Behind a robot's elbow, a belt pulley drives the reducer that rolls the wrist, almost a metre further forward. This part carries the torque between them.

Measured forward from the rear face of the shaft's ball bearing:
- pulley, bore 45 mm, from -24 to 0, with a 5 x 5 x 14 mm key;
- bearing, 45 mm bore and 16 mm wide, from 0 to 16, which locates the shaft;
- the reducer's input socket, bore 44.94 mm, from 920.5 to 942.5, with a like key;
- the reducer's own bearing, which carries the gear with that socket, from 960.5 to 972.5.

Another shaft of 30 mm diameter turns inside this one over its whole length and must not touch it. Torque is 12 N m steady and 29 N m at peak, at up to 3,660 rpm. The arm around it is dry. Yearly need: 1,000.

A second shaft has to run through it, so this one is a tube: 45 mm outside and 35 mm inside, with 2.5 mm free all round the inner shaft. It is cut from C45 tube to 965.5 mm, so that it ends 1 mm inside the pulley's bore, then keyseated and ground.

Torque hardly loads it: 29,000 / 11,300 mm³ = 2.6 MPa. Whirling matters more at this length. Over the span of 958.5 mm between the middles of the two bearings, the tube's first critical speed is near 7,600 rpm, just over twice its running speed.

Only the 16 mm under the bearing is ground to the full 45 mm. The rest is 0.03 mm smaller, so the pulley slides on and the bearing passes freely up to its seat. The reducer's socket still grips by 0.03 mm. Each keyseat is 3 mm deep and leaves 2 mm of wall. Its centre is 10 mm from the end, which keeps the whole key inside the pulley or socket.

CAD program (CadQuery, mm):

```python
"""Roll shaft. Its rear end is at z = 0 and z points forward; the rear face of its ball bearing is at z = 23."""

import cadquery as cq

KEYS = {5: (5, 3, 2.3)}  # DIN 6885-1, by width: height, depth in the shaft, depth in the hub
LEAD_IN = 0.5
SLIP = 0.03  # a ground shaft is so much under size where hubs and floating bearings slide on

FOREARM = 1182.5
REDUCER_4_REAR = 30
BEARINGS = {"6006": (30, 55, 13), "6009": (45, 75, 16)}
KEY, KEY_LENGTH = 5, 14  # DIN 6885 A
KEY_SUNK = KEYS[KEY][1]
ARM_BACK = -180
ARM_FRONT = FOREARM - 400
PULLEY_WIDTH = 20
CASE_FLOOR = ARM_BACK - 16
BELT_PASS = 18
BEND_BEARING, END_FLOAT = CASE_FLOOR - BELT_PASS - PULLEY_WIDTH, 1  # the level of its back
SHAFT_4 = (45, 35, BEND_BEARING + BEARINGS["6006"][2] + 2 * END_FLOAT - FOREARM, ARM_FRONT - FOREARM - REDUCER_4_REAR - 6)  # outside, bore, back, front
KEY_INSET = 10

d, bore_d, back, front = SHAFT_4
length = front - back
land = CASE_FLOOR - FOREARM - back
width = BEARINGS["6009"][2]
r, slip_r, bore_r = d / 2, (d - SLIP) / 2, bore_d / 2

# Full size only on the land that a locating bearing sits on, chamfered at both ends.
profile = [
    (bore_r, 0),
    (slip_r - LEAD_IN, 0),
    (slip_r, LEAD_IN),
    (slip_r, land),
    (r, land),
    (r, land + width),
    (slip_r, land + width),
    (slip_r, length - LEAD_IN),
    (slip_r - LEAD_IN, length),
    (bore_r, length),
]
shaft = cq.Workplane("XZ").polyline(profile).close().revolve(360, (0, 0), (0, 1))

keyseats = (
    cq.Workplane("YZ")
    .workplane(offset=r - KEY_SUNK)
    .pushPoints([(0, KEY_INSET), (0, length - KEY_INSET)])
    .slot2D(KEY_LENGTH, KEY, 90)
    .extrude(KEY)
)

result = shaft.cut(keyseats)
```
